Design the cutting edge of a dredging bucket that scrapes sand, silt and stones off concrete under water. It continues the bucket's floor, a 5 mm plate that slopes down 10 degrees toward the front. The side cheeks stand 784 mm apart and reach 50 mm ahead of the floor's front edge. The tracks push the edge forward with up to 3 kN, and it lifts 40 kg of silt. Twenty are needed a year.

Abrasion decides the material: 450 HB wear steel, which can still be welded to a mild steel floor. The strip is laser-cut, 784 mm long to fit between the cheeks and 50 mm deep to end level with them.

I keep it 5 mm thick, the same as the floor. Both faces then run flush across the joint and sludge slides over it.

The top is ground to a 25 degree bevel, 8.6 mm long, and the underside stays flat. The edge isn't sharp: a 1 mm land is left, since a feather edge would chip on the first stone. With 3 kN spread along the land the pressure is 3,000 / (784 × 1) = 3.8 MPa. A single stone loads it far harder, which is what the hardness is for.

The part in CadQuery (millimetres):

```python
"""Bucket lip, drawn level, without the floor's slope. y runs back from the cutting edge to the floor's front edge at y = 50, and z = 0 is the underside."""

import math
import cadquery as cq

BUCKET_X = 400
CHEEK_T = 8
MOUTH_X = BUCKET_X - CHEEK_T
SHELL_T = 5
LIP = 50

LIP_BEVEL, LIP_LAND = 25, 1

lip = (
    cq.Workplane("YZ")
    .polyline([
        (0, 0),
        (LIP, 0),
        (LIP, SHELL_T),
        ((SHELL_T - LIP_LAND) / math.tan(math.radians(LIP_BEVEL)), SHELL_T),
        (0, LIP_LAND),
    ])
    .close()
    .extrude(MOUTH_X, both=True)
)

result = lip
```
